Where a 5 mm signal lead enters a motor's aluminium encoder cover, it needs a part that seals it to IP55, holds it and keeps it off the metal edge. From the cover's flat outer face: inward, a 6.8 mm hole passes a wall 6.0 mm thick; outward, a screwed-down clamp has a round pocket 6.8 mm deep, 9.3 mm across at the face and 9.0 mm at its floor, with a 5.6 mm hole for the lead. The clamp closes fully onto the face. The cover reaches about 100 °C, oil mist is likely, and 20,000 are needed a year.

Seal, grip and edge guard can be one piece of rubber. NBR resists oil, and compression moulding with the parting at the shoulder releases both ends.

The hole is 4.6 mm, so the bush is already tight on the 5 mm lead. The thick part is 8.5 mm across and 7.7 mm long, in a pocket 6.8 mm deep. Closing the clamp shortens it by 0.9 mm, or 12%, and it swells outward into the pocket and presses on the cover's face. Its free volume is about 95% of the room round the lead, so the clamp can still close fully. With that room to spread, the squeeze adds no grip on the lead: a free ring shortened by 12% grows 6% wider, and its hole goes from 4.6 to 4.9 mm. The neck has to seal and grip the lead.

Below the shoulder, a neck of 6.8 mm fills the cover's hole and tapers to 6.6 mm to enter easily. It goes in before the lead, which would stretch it to about 7.1 mm. The lead then squeezes the neck's wall, 1.0 to 1.1 mm thick, into a gap of 0.9 mm, and this seals and grips it. It is 7 mm long, so it stands 1 mm out inside the wall and the lead never touches the hole's edge.

The part in CadQuery (millimetres):

```python
"""Lead bush. Drawn at its free size: it is tight on the lead, and the clamp presses it onto the cover."""

import cadquery as cq

BUSH_D = 8.5
BUSH_BORE = 4.6
BUSH_H = 7.7
BUSH_HOLE = 6.8
BUSH_NECK = 7

hole, neck = BUSH_BORE / 2, BUSH_HOLE / 2
bush = (
    cq.Workplane("XZ")
    .polyline([(hole, -BUSH_NECK), (neck - 0.1, -BUSH_NECK), (neck, 0), (BUSH_D / 2, 0), (BUSH_D / 2 - 0.1, BUSH_H), (hole, BUSH_H)])
    .close()
    .revolve(360, (0, 0, 0), (0, 1, 0))
)

result = bush
```
